Six flat blades stir the culture in a 2 L bioreactor, and this part carries them on the shaft at up to 2,200 rpm and 0.28 N m. The 316L blades are 1 mm thick and 10 mm high, reach from 12 to 24 mm radius, and have a slot 1.7 mm high at mid-height, open inward and ending at 18 mm radius; the shaft is 6.995 mm in diameter, with a flat 2.5 mm from its axis that starts 12 mm above its lower end and runs up for 63 mm. Users set the height along that flat, and for small batches the blades must come down as far as the shaft's end. It is wetted for a week at a time and steamed at 121 °C, and the yearly need is 200.

Disc and hub are turned in one piece from 316L, so only the blades need welding. The disc is 36 mm across and 1.5 mm thick, and fills the blades' slots with 0.2 mm to spare. Between the blades' inner edges and the 15 mm hub, 4.5 mm stay open for the torch.

The hub stands wholly above the disc. Its M4 set screw sits 13 mm above the disc's middle, 8 mm above the blades' top edges, where a key gets in. With the screw at the bottom of the flat, the disc's underside is 0.25 mm above the shaft's end. A hub below the disc would hold the blades higher.

The bore is 7.03 mm: the hub slides by hand but has only 0.035 mm of play. From the shaft's flat to the hub's outside is 5 mm, so a 5 mm screw ends flush. Full torque is 280/3.5 = 80 N at the shaft's surface.

CAD program (build123d, mm):

```python
"""Impeller hub."""

from build123d import *

SHAFT_D = 7
DISC_D = 36
DISC_T = 1.5
HUB_D = 15
HUB_H = 19
HUB_SCREW_Z = 13
GRUB = 4
STANDING = (Align.CENTER, Align.CENTER, Align.MIN)
OUTWARD = Rot(0, 90, 0)


def half(*points):
    """Half section of a round piece, as (radius, height)."""
    with BuildSketch(Plane.XZ) as section:
        with BuildLine():
            Polyline(*points, close=True)
        make_face()
    return section.sketch


def solid(*profile):
    """Half section inside a profile that runs from one end to the other."""
    return half((0, profile[0][1]), *profile, (0, profile[-1][1]))


HUB_PROFILE = [(DISC_D / 2, -DISC_T / 2), (DISC_D / 2, DISC_T / 2), (HUB_D / 2, DISC_T / 2), (HUB_D / 2, HUB_H - 1.5), (HUB_D / 2 - 1.5, HUB_H)]
HUB_BORE = SHAFT_D + 0.03


def grub_hole(z):
    with BuildPart(Pos(0, 0, z) * OUTWARD) as hole:
        Cylinder(GRUB / 2, 10, align=STANDING)
    return hole.part


with BuildPart() as hub:
    revolve(solid(*HUB_PROFILE))
    Hole(HUB_BORE / 2)
    add(grub_hole(HUB_SCREW_Z), mode=Mode.SUBTRACT)

result = hub.part
```
